On a linkage arm, one rocker at the elbow passes the turret's attitude on to the gripper, so that the gripper needs no servo for its pitch. Design that rocker.
- It turns on the elbow pin, which is the datum. With the gripper level, the front rod's pin is at 12 forward, 18 up, and the rear rod's pin at 37.4 back, 23.2 up.
- All three pins are M3 screws, and the pieces turn on them.
- It runs in a layer 3.1 mm wide between the forearm on one side and the rear rod on the other.
- Rod forces reach about 8 N in front and 5 N at the rear, with the fingers pressed on the floor.
- It rides at the end of the upper arm, where each gram loads a small servo.
- One needed, for indoor use.

The three pin positions are the whole function: they set how the gripper pitches as the arm moves. I need a stiff, light plate that holds them. That is 3 mm acrylic, laser-cut, which leaves 0.05 mm a side in its layer. Sheet sold as 3 mm varies by more than that, so the play is set at the screws: each is run home and eased back a fifth of a turn, or 0.1 mm. The pivots are drilled to 3.1 mm, because play here shows up at the fingers.

Round each hole stands an eye of 4.5 mm radius, which leaves almost 3 mm of material. The eyes are joined by hollow edges with radii of 25 mm in front, 50 on top and 150 at the rear. They run tangent into the eyes, so there is no sharp inner corner from which acrylic could crack, and they take off weight that straight edges would leave on. The top edge dips 1.5 mm inside the line between its two pins. The long rear edge stays nearly straight, since the 44 mm arm to the rear rod is bent by that rod's 5 N.

CAD program (FreeCAD, mm):

```python
"""Triangle. Three eyes, joined by hollow edges."""

import FreeCAD as App
import Part
from FreeCAD import Vector
from math import acos, atan2, cos, degrees, radians, sin

SHEET = 3  # acrylic, for the chassis and the arm
PIVOT_HOLE = 3.1  # drilled: a link turns on an M3 screw, which a nut keeps set, or else a locking patch in the tapped hole of the next plate
LINK = 80
FRONT_PIVOT, TRIANGLE_ARM = Vector(12, 18, 0), 44
REAR_PIVOT = Vector(-30, 26, 0)  # on the turret, from the shoulder: forward and up enough for the gripper to dip by 19 degrees as the arm comes down to the floor, and for the rear rod to pass over a nut on the turret's side plate
TRIANGLE_EYE, TRIANGLE_HOLLOWS = 4.5, (25, 50, 150)  # radius round its holes; of its front, top and rear edges
LEAN_BACK = 18


def polar(length, angle):
    return Vector(length * cos(radians(angle)), length * sin(radians(angle)), 0)


def heading(way):
    return degrees(atan2(way.y, way.x))


def meet(a, from_a, b, from_b, side=1):
    """The point at these distances from a and b, on the left (1) or the right (-1) of the way from a to b."""
    span = (b - a).Length
    return a + polar(from_a, heading(b - a) + side * degrees(acos((from_a**2 + span**2 - from_b**2) / (2 * from_a * span))))


def holes(diameter, *points):
    return [Part.makeCylinder(diameter / 2, SHEET, point) for point in points]


def triangle_tail(upper_angle):
    """From the elbow to the triangle's rear eye, with the upper arm rising by this angle."""
    elbow = polar(LINK, upper_angle)
    return meet(elbow, TRIANGLE_ARM, REAR_PIVOT, LINK, -1) - elbow


UPPER_ANGLE = 90 + LEAN_BACK
TRIANGLE_TAIL = triangle_tail(UPPER_ANGLE)

eyes = [Vector(0, 0, 0), FRONT_PIVOT, TRIANGLE_TAIL]
centres = [meet(eyes[k], r + TRIANGLE_EYE, eyes[(k + 1) % 3], r + TRIANGLE_EYE, -1) for k, r in enumerate(TRIANGLE_HOLLOWS)]
touch = lambda eye, centre: eye + polar(TRIANGLE_EYE, heading(centre - eye))

edges = []
for k, radius in enumerate(TRIANGLE_HOLLOWS):
    after = (k + 1) % 3
    eye = eyes[after]

    # the hollow edge, bulging inwards
    middle = (eyes[k] + eye) * 0.5
    deepest = centres[k] + polar(radius, heading(middle - centres[k]))
    edges.append(Part.Arc(touch(eyes[k], centres[k]), deepest, touch(eye, centres[k])).toShape())

    # counterclockwise round the eye, to the next edge
    start = heading(centres[k] - eye)
    sweep = (heading(centres[after] - eye) - start) % 360
    outermost = eye + polar(TRIANGLE_EYE, start + sweep / 2)
    edges.append(Part.Arc(touch(eye, centres[k]), outermost, touch(eye, centres[after])).toShape())

triangle = Part.Face(Part.Wire(edges)).extrude(Vector(0, 0, SHEET))
triangle = triangle.cut(holes(PIVOT_HOLE, *eyes))

result = triangle
Part.show(result)
```
